- Lid of an oil-filled gear case on a robot's shoulder; it carries the outer bearings and the motor.
- Origin: output axis at the joint face; heights run outward.
- Output bearing: 100 mm cup, back at 18, on a 0.5 shim. Its hub turns inside, up to 27.
- Shaft bearings, each on a 0.5 shim: 40 mm at (34.4, −128.5), back at 22.25; 28 mm at (78.1, −177.0), back at 17, with 0.1 float.
- Motor: face at 30, centre (113.8, −134.4), 80 mm spigot, four M6 on a 100 mm circle. It slides 0.4 mm either way to set the mesh. Its spigot is 3 mm long, with a 2.5 mm O-ring under it. Its 23 mm pinion reaches in to −5 and drives a 92 mm gear on the 28 mm bearing's shaft, which turns inside the lid up to 7.
- Oil: two M12x1.5 plugs with their faces at 30, at (0, 102) and (30, −190). Flange sealant closes the joint.
- Iron case: 22 mm rim, eleven M8 threads, 8 mm dowels standing 8 mm proud at (−60.8, 119.4) and (109.6, −230.7), whose spacing scatters by 0.1 mm.
- Load: 37 kN across the output bearing at peak; its tapered rollers then push the lid outward with about 11 kN. Up to 30 K warmer than at assembly.
- 1,000 a year.

This is a shallow lid that opens one way, so it is gravity die cast in A356 with draft and milled on both sides. The roof is 8 mm thick and the rim 12 mm. Five ribs run from the output boss toward the rim, and the hub rises in a cone over the turning shaft.

The peak load presses the cup's seat with 37,000 / (100 × 15) = 25 N/mm². Eleven M8 screws press the joint with 11 × 18 = 198 kN, and the bearing's thrust takes 11 kN off that, so they hold at most 187 × 0.15 = 28 kN by friction. If one dowel takes the other 9 kN over the 7.2 mm inside its chamfer, it bears at about 156 N/mm².

Aluminium grows 0.12 mm more than iron over the 389 mm between the dowels. So one dowel has a round hole, and the other a slot that points to it with 0.5 mm either way.

The cup slides in its seat, so the lid lifts off for a change of shim. Two M8 threads force the joint apart. The motor's recess is 0.8 mm wider than its spigot.

The model, in FreeCAD:

```python
"""Left gear cover. The output axis is z, which runs outward; the joint face lies at z = 155 (SPLIT), so heights here are 155 more than in the brief."""

import math
import FreeCAD as App
import Part
from FreeCAD import Vector


def polar(radius, angle, centre=(0, 0)):
    return (centre[0] + radius * math.cos(math.radians(angle)), centre[1] + radius * math.sin(math.radians(angle)))


def bolt_circle(diameter, count, start=0, centre=(0, 0)):
    return [polar(diameter / 2, start + 360 * k / count, centre) for k in range(count)]


def corners(x, y, centre=(0, 0)):
    return [(centre[0] + i * x, centre[1] + j * y) for i, j in ((1, 1), (-1, 1), (-1, -1), (1, -1))]


def between(a, b, share):
    return tuple(p + (q - p) * share for p, q in zip(a, b))


def centres(pinion, wheel):
    return pinion[0] * (pinion[1] + wheel[1]) / 2


MIDDLE = [(0, 0)]
UP = Vector(0, 0, 1)
DRAFT = 2
LEAD_IN = 0.5
SLIP = 0.04
REAM_STOCK, REAM_TAIL = 0.2, 0.8
SHIM = 0.5
END_FLOAT = 0.2  # of a gear shaft between two ball bearings, whose outer rings slide
RELIEF, LIPS = 3, {"30203": 34, "6001": 22}  # depth and diameter of the room behind a gear shaft's bearing
PITCH = {3: 0.5, 4: 0.7, 5: 0.8, 6: 1, 8: 1.25, 10: 1.5}
BALL_BEARINGS = {"6001": (12, 28, 8)}
TAPER_BEARINGS = {"30203": (17, 40, 13.25, 11)}  # bore, outside, width, cup
BEARINGS = BALL_BEARINGS | TAPER_BEARINGS
MOTOR_FRAME, MOTOR_SPIGOT, MOTOR_CIRCLE = 92, 80, 100
MOTOR_SEAT = 5
MOTOR_SETTING = 0.4  # the motor slides so far either way in its recess, to set the first mesh
# module and teeth of each gear
OUTPUT_GEAR, SECOND_PINION = (2, 116), (2, 17)
SECOND_GEAR, FIRST_PINION = (1.5, 70), (1.5, 17)
FIRST_GEAR, MOTOR_PINION = (1, 90), (1, 21)
TRAIN_ANGLES = (-75, -48, 50)
TRAIN_BEARINGS = ("30203", "6001")  # of the second and the first shaft
SECOND_AT = polar(centres(SECOND_PINION, OUTPUT_GEAR), TRAIN_ANGLES[0])
FIRST_AT = polar(centres(FIRST_PINION, SECOND_GEAR), TRAIN_ANGLES[1], SECOND_AT)
TRAIN_SHAFTS = [SECOND_AT, FIRST_AT]
MOTOR_AT = polar(centres(MOTOR_PINION, FIRST_GEAR), TRAIN_ANGLES[2], FIRST_AT)
MOTOR_SCREWS = bolt_circle(MOTOR_CIRCLE, 4, TRAIN_ANGLES[2] + 45, MOTOR_AT)
CASE_R, LOBE_AT, LOBE_R, MOTOR_LOBE_R, RIM = 145, (72, -150), 100, 62, 22
SPLIT = 155
COVER_BOSS, COVER_FLANGE, COVER_ROOF, COVER_TOP, MOTOR_FACE, COVER_HUB = 165, 167, 172, 180, 185, 203
RIM_LINE = CASE_R - RIM / 2
RIM_SCREWS = [polar(RIM_LINE, a) for a in (12, 54, 96, 138, 180, 221)] + [polar(LOBE_R - RIM / 2, a, LOBE_AT) for a in (221, 270, 320)]
RIM_SCREWS += [between(RIM_SCREWS[5], RIM_SCREWS[6], 0.5), between(polar(MOTOR_LOBE_R - RIM / 2, 12, MOTOR_AT), RIM_SCREWS[0], 0.4)]
RIM_DOWELS = [polar(RIM_LINE, 117), polar(LOBE_R - RIM / 2, 295, LOBE_AT)]
DOWEL_TRAVEL = 0.5  # a lid locates on one dowel; its slot for the other gives this room either way, for scatter and warmth
RIM_JACKS = [polar(RIM_LINE, 75), between(RIM_SCREWS[5], RIM_SCREWS[6], 0.75)]  # threads that force a lid off
OIL_PLUGS = [(0, 102), (30, -190)]
OUTER_CUP = 173


def hull(circles, inset=0, z=0):
    """The outline stretched round circles (x, y, radius), listed anticlockwise."""
    circles = [(x, y, r - inset) for x, y, r in circles]
    pairs = list(zip(circles, circles[1:] + circles[:1]))
    normals = [math.degrees(math.atan2(b[1] - a[1], b[0] - a[0]) - math.acos((a[2] - b[2]) / math.dist(a[:2], b[:2])))
               for a, b in pairs]
    edges = []
    for k, (a, b) in enumerate(pairs):
        sweep_angle = (normals[k] - normals[k - 1]) % 360
        edges.append(Part.makeCircle(a[2], Vector(a[0], a[1], z), UP, normals[k - 1], normals[k - 1] + sweep_angle))
        edges.append(Part.makeLine(Vector(*polar(a[2], normals[k], a), z), Vector(*polar(b[2], normals[k], b), z)))
    return Part.Wire(edges)


def disc(radius, at=(0, 0)):
    return [(*at, radius)]


def drafted(circles, start, end, draft=DRAFT, edge=0):
    """The outline round circles raised from start to end with draft; edge rounds its far rim."""
    height = abs(end - start)
    inset = height * math.tan(math.radians(draft))
    if len(circles) == 1:
        x, y, r = circles[0]
        low, high = (r, r - inset) if end > start else (r - inset, r)
        solid = Part.makeCone(low, high, height, Vector(x, y, min(start, end)))
    else:
        solid = Part.makeLoft([hull(circles, 0, start), hull(circles, inset, end)], True, True)
    if edge:
        solid = solid.makeFillet(edge, [e for e in solid.Edges if abs(e.CenterOfMass.z - end) < 0.01])
    return solid


def rib(angle, start, end, draft):
    """A straight rib that runs out from the output axis."""
    inset = abs(end - start) * math.tan(math.radians(draft))
    wires = []
    for z, less in ((start, 0), (end, inset)):
        points = [Vector(x, y, z) for x, y in corners(42 - less, 4 - less, (92, 0))]
        wires.append(Part.makePolygon(points + points[:1]))
    return Part.makeLoft(wires, True, True).rotated(Vector(), UP, angle)


def spun(points):
    profile = [Vector(x, 0, z) for x, z in points]
    return Part.Face(Part.makePolygon(profile + profile[:1])).revolve(Vector(), UP, 360)


def dowel_slot(dowel):
    return hull([(way * DOWEL_TRAVEL, 0, (dowel + SLIP) / 2) for way in (-1, 1)])


def inner(kind, z, spots, d, depth, pitch=0, turn=0):
    """Round cuts up into a face. kind: hole, thread, dowel (reamed H7), slot (drawn out along turn), seat (bored H7) or room (flat-bottomed).
    Threads and dowel holes have their run-out below, seats their lead-in."""
    r, pitch = d / 2, pitch or PITCH.get(d)
    points = [(r, 0), (r, depth)]
    if kind == "thread":
        points += [(r - pitch / 2, depth), (r - pitch / 2, depth + 2 * pitch)]
    if kind in ("dowel", "slot"):
        points += [(r - REAM_STOCK / 2, depth), (r - REAM_STOCK / 2, depth + REAM_TAIL)]
    if kind == "seat":
        points[:1] = [(r + LEAD_IN, 0), (r, LEAD_IN)]
    room = spun([(0, 0), *points, (0, points[-1][1])])
    if kind == "slot":
        slot = Part.Face(dowel_slot(d)).extrude(Vector(0, 0, depth))
        room = room.fuse(slot).removeSplitter().rotated(Vector(), UP, turn)
    return [room.translated(Vector(x, y, z)) for x, y in spots]


def outer(kind, z, spots, d, depth, pitch=0):
    """The same cuts, down into a face."""
    room = inner(kind, 0, MIDDLE, d, depth, pitch)[0].rotated(Vector(), Vector(1, 0, 0), 180)
    return [room.translated(Vector(x, y, z)) for x, y in spots]


def lid_dowels(z, spots, d=8, depth=9):
    """In a piece that slides on to two dowels: a reamed hole for the second, and for the first a slot that points to it."""
    slot, hole = spots
    turn = math.degrees(math.atan2(hole[1] - slot[1], hole[0] - slot[0]))
    return inner("dowel", z, [hole], d, depth) + inner("slot", z, [slot], d, depth, turn=turn)


def shaft_seat(number, z, spots, proud=1):
    """The seat of a gear shaft's bearing, which stands proud of the face, and the room behind it."""
    outside, width = BEARINGS[number][1:3]
    depth = width - proud + SHIM + END_FLOAT / 2 * (number in BALL_BEARINGS)
    return inner("seat", z, spots, outside, depth) + inner("room", z, spots, LIPS[number], depth + RELIEF)


def train_bores(z, spots):
    return [room for number, spot in zip(TRAIN_BEARINGS, spots) for room in shaft_seat(number, z, [spot])]


def case_plan(inset=0):
    return [(0, 0, CASE_R - inset), (*LOBE_AT, LOBE_R - inset), (*MOTOR_AT, MOTOR_LOBE_R - inset)]


def motor_pad(frame, at, turn):
    half, r = frame / 2 + 1, frame / 6
    return [(x, y, r) for x, y in bolt_circle(2 * math.sqrt(2) * (half - r), 4, turn + 45, at)]


def cover_bores():
    # The taper bearing's cup slides in its seat, so that the cover lifts off it and the shim can be changed.
    return [*inner("seat", SPLIT + 3, MIDDLE, 100, OUTER_CUP + SHIM - SPLIT - 3),
            *lid_dowels(SPLIT, RIM_DOWELS),
            *train_bores(COVER_BOSS, TRAIN_SHAFTS),
            *inner("hole", SPLIT, RIM_SCREWS, 9, 13),
            *outer("room", MOTOR_FACE, RIM_SCREWS, 18, MOTOR_FACE - COVER_FLANGE),
            *outer("room", MOTOR_FACE, [MOTOR_AT], 32, 22),
            *outer("seat", MOTOR_FACE, [MOTOR_AT], MOTOR_SPIGOT + 2 * MOTOR_SETTING, MOTOR_SEAT),
            *outer("thread", MOTOR_FACE, MOTOR_SCREWS, 6, 12),
            *outer("thread", MOTOR_FACE, OIL_PLUGS, 12, 16, 1.5),
            *inner("thread", SPLIT, RIM_JACKS, 8, 28)]


def cover_casting():
    room = drafted(case_plan(inset=RIM), SPLIT - 1, COVER_ROOF, 3, 6)
    room = room.cut(drafted(disc(60), COVER_TOP, SPLIT + 3, 4)).removeSplitter()
    room = room.cut([drafted(disc(r, spot), COVER_TOP, COVER_BOSS, 4) for r, spot in ((39, SECOND_AT), (33, FIRST_AT), (60, MOTOR_AT))]).removeSplitter()
    room = room.cut([rib(a, COVER_TOP, SPLIT + 6, 3) for a in (0, 60, 120, 180, 235)]).removeSplitter()
    room = room.fuse(drafted(disc(46), SPLIT - 1, COVER_HUB - 14, 3, 12)).removeSplitter()  # room for the bearing's cage

    cover = drafted(case_plan(), SPLIT, COVER_FLANGE + 1, 3, 2)
    for boss in [drafted(case_plan(inset=3.5), COVER_FLANGE, COVER_TOP, 30, 10),
                 Part.makeCone(104, 48, COVER_HUB - 9 - (COVER_TOP - 1), Vector(0, 0, COVER_TOP - 1)),
                 drafted(disc(54), COVER_HUB - 13, COVER_HUB, 25, 4),
                 *[drafted(disc(r, spot), COVER_TOP - 1, MOTOR_FACE - 0.5, 30) for r, spot in ((40, SECOND_AT), (33, FIRST_AT))],
                 drafted(motor_pad(MOTOR_FRAME, MOTOR_AT, TRAIN_ANGLES[2]), SPLIT + 5, MOTOR_FACE, 1.5),
                 *[drafted(disc(12, spot), COVER_TOP - 1, MOTOR_FACE) for spot in OIL_PLUGS]]:
        cover = cover.fuse(boss).removeSplitter()
    return cover.cut(room).removeSplitter()


casting = cover_casting()
bores = cover_bores()

result = casting.cut(bores).removeSplitter()
Part.show(result)
```
